Between a treadmill's two handrail arms runs a bar with pulse contacts, which users also lean on. It needs a core that takes the load. Datum: the line between the two weld points, with "ahead" meaning away from the user.

- Arms: inner faces 796.6 mm apart; the core is welded to both. Their undersides lie 7 mm below the line, and their corners have a 4 mm radius.
- Load: 670 N downward anywhere along it.
- It lies inside a plastic shell with 24 mm of height inside. At the middle, a safety key's switch and its leads fill the space up to 27 mm ahead of the line, and the shell ends at 56 mm. At 320 mm from the middle there are 20 mm free ahead of the line, but only 14 mm on the user's side, where a post for one of the shell's own screws stands 325 mm from the middle.
- The shell is screwed on from below with 4.2 mm tapping screws, 200 mm either side of the middle.
- Thin leads run along the user's side.
- 10,000 a year.

A straight core would run through the key's switch, so this one bows forward. It leaves the arms square, bends 7.5 degrees at 320 mm from the middle and 15 degrees at the middle. There it lies between 28.6 and 54 mm ahead of the line, clear of the switch and inside the shell. It passes the screw posts near its outer bends by about 1 mm. All three bends have a 100 mm radius, so one bending tool does them.

The shell's height allows a tube 19.05 mm high; I use 25.4 x 19.05 x 2 mm, laid flat. With 670 N at the middle, and no help counted from the welded ends, the moment is 670 x 0.797/4 = 133 Nm and the stress about 160 MPa. S355 gives that a factor of two.

The tube's underside hangs 2.5 mm below the arms, so the weld runs across the top and down both sides, with none beneath. If the arms held the ends quite rigid, the moment there would be greatest with the load a third of the way along, at 670 x 0.797 x 4/27 = 79 Nm. Over about 10 mm of height that pulls 7.9 kN on the top weld, or about 160 MPa in a throat of 2 mm, 25 mm long; the weld needs that throat.

Two 3.4 mm holes in the underside take the shell's screws, which cut their own thread in the 2 mm wall. The tube is powder coated after welding.

The model, in CadQuery:

```python
"""Pulse tube."""

from math import cos, radians, sin, tan
import cadquery as cq

SIDES = (-1, 1)
ARM_BOX = dict(type="box", w=38.1, h=25.4, wall=3, r=4)
PULSE_BOX = dict(type="box", w=25.4, h=19.05, wall=2, r=3)
BEND_R = 100
PILOT = 3.4
POST_X = 411
ARM_IN = POST_X - ARM_BOX["h"] / 2
PULSE_KNEE = 320
PULSE_BEND = 7.5
PULSE_TUBE_SCREWS = [(s * 200, (PULSE_KNEE - 200) * tan(radians(PULSE_BEND))) for s in SIDES]

# Where the bends meet the straight legs
slope = radians(PULSE_BEND)
peak = PULSE_KNEE * tan(slope)
knee_reach = BEND_R * tan(slope / 2)
peak_reach = BEND_R * tan(slope)
knee_out = PULSE_KNEE + knee_reach
knee_in = (PULSE_KNEE - knee_reach * cos(slope), knee_reach * sin(slope))
crown = (peak_reach * cos(slope), peak - peak_reach * sin(slope))

path = (
    cq.Workplane("XY")
    .moveTo(-ARM_IN, 0)
    .lineTo(-knee_out, 0)
    .tangentArcPoint((-knee_in[0], knee_in[1]), relative=False)
    .lineTo(-crown[0], crown[1])
    .tangentArcPoint(crown, relative=False)
    .lineTo(*knee_in)
    .tangentArcPoint((knee_out, 0), relative=False)
    .lineTo(ARM_IN, 0)
    .wire()
)

section = (
    cq.Sketch()
    .rect(PULSE_BOX["w"], PULSE_BOX["h"])
    .vertices()
    .fillet(PULSE_BOX["r"])
    .reset()
    .wires()
    .offset(-PULSE_BOX["wall"], mode="s")
    .reset()
)

tube = cq.Workplane("YZ", origin=(-ARM_IN, 0, 0)).placeSketch(section).sweep(path)

screw_holes = (
    cq.Workplane("XY", origin=(0, 0, -PULSE_BOX["h"] / 2))
    .pushPoints(PULSE_TUBE_SCREWS)
    .circle(PILOT / 2)
    .extrude(4)
)

result = tube.cut(screw_holes)
```
